Between a servo's motor case and its lid, this piece carries the lower ends of a greased gear train. From the output axis at the case's ledge (z = 0), it fits a 33.3 × 13.4 mm recess centred at x = 9.1, and a lid 33.2 × 13.3 mm inside from z = 0.9. It holds an 8 × 2 mm bearing (underside z = −0.4, 125 N), a 9 mm potentiometer below (face z = −1.55, 3 mm nose, screwed ears at z = −5.35, radius 6, 20° and 200°), and 3 × 1.9 mm pin bushes at x = 8.0 (top z = 1.9) and x = 14.15 (top z = 6.3). An 11.04 mm wheel turns about x = 8.0 at z = 1.95 to 2.85. A 2.91 mm pinion reaches z = 3.1 at x = 14.45, above the motor's 3.2 mm nose. A 6.0 mm bell bore surrounds the upper bush from z = 3.2. An output lug (radius 3.7 to 5.45, 25° wide, z = 3.1 to 4.8) must stop 95° either side of +x, at 185 N. Four 1.6 mm case screws pass its corners at x = −6.3 and 24.5, y = ±5.45, into lid bosses that stand on it at z = 1.7. Yearly need: 10,000.

Seats at different heights on four axes favour one moulding, which keeps their positions together; glass-filled nylon gives it stiffness. The plate is 33.1 × 13.2 × 1.7 mm. A 3.22 mm bore centres it on the motor's nose, and eight crush ribs centre the lid.

The upper bush sits almost over the motor pinion, so a 5.6 mm tower carries it, 0.2 mm clear of the bell. The tower is open toward x = 8.0 to let the wheel reach the pinion. The bridge left between pinion and bush is 1.1 mm thick.

Bearing and bush seats are 0.03 mm under size, for a press fit. Below the bearing, a cup with a 1.1 mm wall surrounds the potentiometer.

The stop is a 145° wall, radius 4.2 to 6 mm and 3 mm high, whose two ends meet the lug. Each contact is about 2 mm², so 185 N presses with 93 MPa. That is high for nylon and suits occasional contact only.

The model, in CadQuery:

```python
"""Gear deck. The origin is the middle of the plate's underside, on the case's ledge; the output axis is at x = -9.1.
Heights named _Z are measured from the servo's base, 15.5 below the ledge."""

from math import cos, radians, sin
import cadquery as cq


class Gear:
    def __init__(self, module, teeth, shift, addendum, backlash):
        self.module, self.teeth, self.shift = module, teeth, shift
        self.addendum, self.backlash = addendum, backlash


class Bearing:
    def __init__(self, bore, outside, width, inner_ring, relief):
        self.bore, self.outside, self.width = bore, outside, width
        self.inner_ring, self.relief = inner_ring, relief


LENGTH = 35
WIDTH = 15.1
HIGH_SEAM_Z = 16.4
DRAFT = 0.5
LEAD_IN = 0.3
SMALL_LEAD_IN = 0.2
OUTPUT_X = -9.1
STOP_ANGLE = 95
MOTOR_PINION, WHEEL_1 = Gear(0.3, 7, 0.6, 0.75, 0.015), Gear(0.3, 36, -0.6, 1, 0.065)
PINION_2, WHEEL_3 = Gear(0.3, 9, 0.5, 0.85, 0.012), Gear(0.3, 32, -0.5, 0.9, 0.012)
PINION_3, OUTPUT_WHEEL = Gear(0.4, 9, 0.5, 0.85, 0.012), Gear(0.4, 31, -0.5, 1, 0.012)
MIDDLE_X = OUTPUT_X + PINION_3.module * (PINION_3.teeth + OUTPUT_WHEEL.teeth) / 2
TOWER_X = MIDDLE_X + PINION_2.module * (PINION_2.teeth + WHEEL_3.teeth) / 2
MOTOR_X = MIDDLE_X + MOTOR_PINION.module * (MOTOR_PINION.teeth + WHEEL_1.teeth) / 2
GEAR_ROOM = 0.2
BREAK = 0.1
MOTOR_PINION_Z = 16.9
MOTOR_PINION_LENGTH = 1.7
OUTPUT_GEAR_Z = 20.3
LUG_ANGLE = 25
CRUSH_RIB_D = 0.5
CRUSH = 0.02
BUSH_D = 3
BUSH_PROUD = 0.2
SEAT_PRESS = 0.03
LOWER_BEARING, LOWER_BEARING_Z = Bearing(4, 8, 2, 5.2, 6.8), 15.1  # MR84, static rating 140 N
RELIEF_DEPTH = 0.15  # a seat's shoulder touches one ring only
HIGH_REBATE = 0.9
RIM_WALL = 0.9
LIP_PLAY = 0.05
FLOOR = 0.9
SCREW_PITCH_X, SCREW_PITCH_Y = 30.8, 10.9
SCREW_NOTCH_R = 1
DECK_TOP_Z, DECK_RIB_PITCH = 17.2, 24
STOP_INNER_R, STOP_OUTER_R, STOP_GAP = 4.2, 6, 0.1  # the two end stops are the ends of one curved wall
TOWER_D, TOWER_PLAY, TOWER_TOP_Z = 5.6, 0.02, 21.6
MOTOR_NOSE_D = 3.2
POT_D = 9
POT_HEIGHT = 3.8
POT_NOSE_D = 3
POT_EAR_R = 6
POT_EAR_ANGLE = 20
POT_BOSS_D = 2.8
POT_CUP_WALL = 1.1
POT_SCREW_D = 1.4
POT_SCREW_LENGTH = 5
POT_PILOT_D = 1.1
DECK_Z = HIGH_SEAM_Z - HIGH_REBATE
BUSH_LENGTH = DECK_TOP_Z + BUSH_PROUD - DECK_Z
BRIDGE_Z = MOTOR_PINION_Z + MOTOR_PINION_LENGTH + GEAR_ROOM
SHORT_PIN_Z = TOWER_TOP_Z + BUSH_PROUD - BUSH_LENGTH
CUP_FLOOR_Z = LOWER_BEARING_Z - RELIEF_DEPTH - FLOOR
POT_Z = CUP_FLOOR_Z - BREAK
POT_EAR_Z = POT_Z - POT_HEIGHT
LIP_LENGTH, LIP_WIDTH = LENGTH - 2 * (RIM_WALL + LIP_PLAY), WIDTH - 2 * (RIM_WALL + LIP_PLAY)
POT_EARS = [(k * POT_EAR_R * cos(radians(POT_EAR_ANGLE)), k * POT_EAR_R * sin(radians(POT_EAR_ANGLE))) for k in (-1, 1)]


def polar(r, angle):
    return r * cos(angle), r * sin(angle)


def tip_d(gear):
    return gear.module * (gear.teeth + 2 * (gear.addendum + gear.shift))


def sector(workplane, inner, outer, angle):
    """A part of a ring, symmetric about -x."""
    start, end = radians(180 - angle / 2), radians(180 + angle / 2)
    return (
        workplane.moveTo(*polar(outer, start))
        .threePointArc((-outer, 0), polar(outer, end))
        .lineTo(*polar(inner, end))
        .threePointArc((-inner, 0), polar(inner, start))
        .close()
    )


def screw_corners(radius, height):
    """The four corners of the case, each rounded about its screw."""
    reach = 3
    return (
        cq.Workplane("XY")
        .rarray(SCREW_PITCH_X + 2 * (reach - radius), SCREW_PITCH_Y + 2 * (reach - radius), 2, 2)
        .rect(2 * reach, 2 * reach)
        .extrude(height)
        .edges("|Z")
        .fillet(radius)
    )


def lip(height):
    """What enters a rebate of the middle case, notched for the screws."""
    return cq.Workplane("XY").rect(LIP_LENGTH, LIP_WIDTH).extrude(height).cut(screw_corners(SCREW_NOTCH_R, height))


def crush_rib(height):
    """An upright rib with a tapered tip."""
    return (
        cq.Workplane("XZ")
        .polyline([
            (0, 0),
            (CRUSH_RIB_D / 2, 0),
            (CRUSH_RIB_D / 2, height - SMALL_LEAD_IN),
            (CRUSH_RIB_D / 8, height),
            (0, height),
        ])
        .close()
        .revolve(360, (0, 0), (0, 1))
    )


def tower_window(height):
    """Where wheel 1 reaches in under the tower. The bore centres the deck on the motor's nose."""
    beyond_wheel = (
        cq.Workplane("XY", origin=(MIDDLE_X + tip_d(WHEEL_1) / 2 + GEAR_ROOM, 0, 0))
        .box(TOWER_D, 2 * TOWER_D, height, centered=(False, True, False))
    )
    nose = cq.Workplane("XY", origin=(MOTOR_X, 0, 0)).circle((MOTOR_NOSE_D + TOWER_PLAY) / 2).extrude(height)
    return (
        cq.Workplane("XY", origin=(TOWER_X, 0, 0))
        .circle(TOWER_D / 2 + LIP_PLAY)
        .extrude(height)
        .cut(beyond_wheel)
        .union(nose)
    )


def at(x, z):
    return cq.Workplane("XY", origin=(x, 0, z - DECK_Z))


ears = [(OUTPUT_X + x, y) for x, y in POT_EARS]
rib_inset = CRUSH_RIB_D - 2 * (LIP_PLAY + CRUSH)

deck = lip(DECK_TOP_Z - DECK_Z).faces(">Z").edges().chamfer(SMALL_LEAD_IN)

# ribs that centre the gear cover
rib = crush_rib(DECK_TOP_Z - HIGH_SEAM_Z).val()
for pitch_x, pitch_y in ((DECK_RIB_PITCH, LIP_WIDTH - rib_inset), (LIP_LENGTH - rib_inset, LIP_WIDTH / 2)):
    deck = deck.union(at(0, HIGH_SEAM_Z).rarray(pitch_x, pitch_y, 2, 2).eachpoint(lambda loc: rib.moved(loc), True))

# housing of the lower bearing; under it, the cup of the potentiometer with its two posts
cup = at(OUTPUT_X, DECK_Z).circle(POT_D / 2 + GEAR_ROOM + POT_CUP_WALL).extrude(POT_EAR_Z - DECK_Z, taper=DRAFT)
posts = at(0, DECK_Z).pushPoints(ears).circle(POT_BOSS_D / 2).extrude(POT_EAR_Z - DECK_Z, taper=DRAFT)
deck = deck.union(cup.union(posts))
deck = deck.cut(at(OUTPUT_X, POT_EAR_Z).circle(POT_D / 2 + GEAR_ROOM).extrude(CUP_FLOOR_Z - POT_EAR_Z, taper=DRAFT))
pilot = (
    cq.Workplane("XZ")
    .polyline([
        (0, 0),
        (POT_SCREW_D / 2, 0),
        (POT_PILOT_D / 2, LEAD_IN),
        (POT_PILOT_D / 2, POT_SCREW_LENGTH),
        (0, POT_SCREW_LENGTH),
    ])
    .close()
    .revolve(360, (0, 0), (0, 1))
)
for x, y in ears:
    deck = deck.cut(pilot.translate((x, y, POT_EAR_Z - DECK_Z)))

# bearing seat; the hole in its floor centres the potentiometer's nose
seat_d, depth = LOWER_BEARING.outside - SEAT_PRESS, DECK_TOP_Z - LOWER_BEARING_Z
deck = (
    deck.copyWorkplane(at(OUTPUT_X, DECK_TOP_Z))
    .pushPoints([(0, 0)])
    .cskHole(seat_d, seat_d + 2 * SMALL_LEAD_IN, 90, depth)
    .pushPoints([(0, 0)])
    .hole(LOWER_BEARING.relief, depth + RELIEF_DEPTH)
    .pushPoints([(0, 0)])
    .hole(POT_NOSE_D + 2 * LIP_PLAY)
)

stop_wall = sector(at(OUTPUT_X, DECK_TOP_Z), STOP_INNER_R, STOP_OUTER_R, 360 - 2 * STOP_ANGLE - LUG_ANGLE)
deck = deck.union(stop_wall.extrude(OUTPUT_GEAR_Z - STOP_GAP - DECK_TOP_Z, taper=DRAFT))

# seat of the middle bush, open below; bush and pin stand on the motor case
seat_d = BUSH_D - SEAT_PRESS
deck = (
    deck.copyWorkplane(at(MIDDLE_X, DECK_TOP_Z))
    .pushPoints([(0, 0)])
    .cskHole(seat_d, seat_d + 2 * SMALL_LEAD_IN, 90)
)

# tower that carries the pin of gear 2 over the motor pinion
deck = deck.union(at(TOWER_X, DECK_TOP_Z).circle(TOWER_D / 2).extrude(TOWER_TOP_Z - DECK_TOP_Z, taper=DRAFT))
# seat of the tower's bush
deck = (
    deck.copyWorkplane(at(TOWER_X, TOWER_TOP_Z))
    .pushPoints([(0, 0)])
    .cskHole(seat_d, seat_d + 2 * SMALL_LEAD_IN, 90, TOWER_TOP_Z - SHORT_PIN_Z)
)
deck = deck.cut(tower_window(BRIDGE_Z - DECK_Z))

result = deck
```
